This is a flexible joint between two metal plates of a miniature linkage. It has to replace a ball joint without any play.

- Datum: the joint's centre. The plates are 0.4 mm thick and their edges stand 0.4 mm apart.
- Each plate offers 1.1 × 1.1 mm behind its edge for holding the joint, and can be cut to match it. A metal post of 0.35 mm diameter can stand in each plate's recess.
- One plate stays within 6° of level. The other slopes between 11° and 39° and also sways 6° each way. Together they stand 8° to 45° out of line.
- Bending moment at the ends of the slope range: at most 10 µN m.
- Axial load: 35 mN, push or pull.
- The two plates must not settle in line with each other when unloaded.
- Indoor air, with quick repeated motion.
- 80 a year, fitted under a microscope.

Rubber bends in every direction and has no play. The joint is silicone of 60 Shore A (3.6 MPa), cast in place between the plates in a nest, since parts this small could hardly be fitted afterwards.

The neck is 0.4 × 0.4 × 0.4 mm. It is cast curved, with one plate sloping about 20°, so unloaded plates rest away from the straight line. With the other plate level, it then bends 19° at most; with that plate tilted, 25°. That stretches its surface 22% and takes 8.4 µN m; cast straight, it would take 15 µN m at 45°.

Silicone hardly sticks to bare metal, so the pockets are primed and each end is a ring of 0.7 mm behind the 0.4 mm neck. The post fills the ring's middle, so the ring cannot fold and slip out through the throat. Under 35 mN the neck carries 0.2 MPa and changes length by about 6%.

The part in CadQuery (millimetres):

```python
"""Leg joint. The dog bone of a leg, cast with its neck curved up by the links' slope."""

import math
import cadquery as cq

WAFER = 0.4
PAD_L = 2.8
LINK = 4.9  # joint centre to joint centre
HOME_DROP = 2.35  # of the platform below the pads, all drives at mid-stroke
NECK_L, NECK_W = 0.4, 0.4
RING_PITCH, POCKET_D, POST_D = 1.17, 0.7, 0.35  # a post fills its ring, which then can't squeeze out through the pocket's throat
DRIVE_L = 54.5  # top of the bender to tip of the extension
EXTENSION_T = 4
OVERHANG = 2.3  # outward past its pad
BEAD_T = 0.3  # adhesive between extension and pad; it takes up the tips' differences in level
LEAN = 0.4
BENDER_L = 18
SLOT_DEPTH = 3.5
HOLDER_H = 11
HOLDER_ABOVE = 6.5  # its top, above the bender's
PIVOT_DOWN = (HOLDER_H - HOLDER_ABOVE + BENDER_L - SLOT_DEPTH) / 2  # a bender turns its tip about the middle of its free length
LEVER = DRIVE_L - PIVOT_DOWN
JOINT_IN = NECK_L / 2 + PAD_L + OVERHANG - EXTENSION_T / 2  # a pad's joint centres, from the pivot
JOINT_DOWN = LEVER + BEAD_T + WAFER / 2
JOINT_AT_X = JOINT_DOWN * math.sin(math.radians(LEAN)) - JOINT_IN * math.cos(math.radians(LEAN))
HOME_RUN = math.sqrt(LINK**2 - HOME_DROP**2)
RUN = HOME_RUN + JOINT_IN + JOINT_AT_X
DROP = math.sqrt(LINK**2 - RUN**2)
SLOPE = math.degrees(math.atan2(DROP, RUN))
BEND_R = NECK_L / 2 / math.tan(math.radians(SLOPE / 2))  # of a leg joint's neck
RING_AT = RING_PITCH / 2


def ring():
    """One end of a soft joint, along x from the end of its neck."""
    return (
        cq.Workplane("XY")
        .moveTo((NECK_L / 2 + RING_AT) / 2, 0)
        .rect(RING_AT - NECK_L / 2, NECK_W)
        .extrude(WAFER / 2, both=True)
        .moveTo(RING_AT, 0)
        .circle(POCKET_D / 2)
        .extrude(WAFER / 2, both=True)
        .moveTo(RING_AT, 0)
        .circle(POST_D / 2)
        .extrude(WAFER / 2, both=True, combine="cut")
    )


end = ring()
neck = (
    cq.Workplane("YZ", origin=(-NECK_L / 2, 0, 0))
    .rect(NECK_W, WAFER)
    .revolve(SLOPE, (0, BEND_R, 0), (-1, BEND_R, 0))
)
joint = (
    neck
    .union(end.rotate((0, 0, 0), (0, 0, 1), 180))
    .union(end.rotate((0, 0, 0), (0, 1, 0), -SLOPE))
)

result = joint
```
